On a drone's back, a ten-sided drum shelters a relay antenna. This piece closes the drum's front and holds the antenna's front end.

Requirements, from the centre of the drum's front rim, z ahead:
- The drum's front wall is 1.6 mm thick and 54 mm across flats, with a round 48 mm opening.
- The antenna is 44 mm across and weighs 38 g. Its front face stands at z 2.6.
- That face has four M2 threads, 5 mm deep, at (8.5, 3), (-8.5, 3), (7, -8) and (-7, -8).
- The antenna also ties this piece to the drum's rear cover, so the drum is held between the two.
- Radio signals must pass through with little loss.
- Sun, rain, -10 to +40 °C. 1,000 a year.

Signals pass through this wall, so it must be a plastic without conductive or heavy filler. I take ASA, which also stands sunlight, and mould it.

The piece is a shallow disc, 51 mm across and 5 mm high, so it covers the 48 mm opening and stays inside the 54 mm rim. A ring 47.8 mm across reaches 1.4 mm into the opening and centres the disc with 0.1 mm of play all round. Inside, the ring leaves room for the 44 mm antenna.

The front wall is 2.4 mm thick and ends at z 2.6, where the antenna lies flat against it. Four 2.2 mm holes have recesses 4.4 mm wide and 1.2 mm deep. They leave 1.2 mm of plastic under each screw head, and let a 5 mm screw reach 3.8 mm into the thread. The outer edge is bevelled, and the sides lean slightly for the mould.

The part in build123d (millimetres):

```python
"""Drum face."""

from build123d import *

def pairs(*points):
    """Each point and its twin across the centre plane."""
    return [(side * p[0], *p[1:]) for p in points for side in (1, -1)]


FACE_D, FACE_H, FACE_SCREWS = 51, 5, pairs((8.5, 3), (7, -8))


def outline(points, plane=Plane.XY):
    """A closed polygon on a plane."""
    return plane * Face(Wire.make_polygon([(x, y, 0) for x, y in points]))


def turned(profile):
    """A body of revolution about Z from (radius, z) corners."""
    return Solid.revolve(outline(profile, Plane.XZ), 360, Axis.Z)


r = FACE_D / 2
with BuildPart() as face:
    add(turned([(0, FACE_H), (r - 1.2, FACE_H), (r - 0.08, FACE_H - 1), (r, 0), (r - 1.6, 0), (r - 1.6, -1.4), (r - 2.6, -1.4), (r - 2.8, FACE_H - 2.4), (0, FACE_H - 2.4)]))
    with Locations(*[(*at, FACE_H) for at in FACE_SCREWS]):
        CounterBoreHole(1.1, 2.2, 1.2)

result = face.part
```
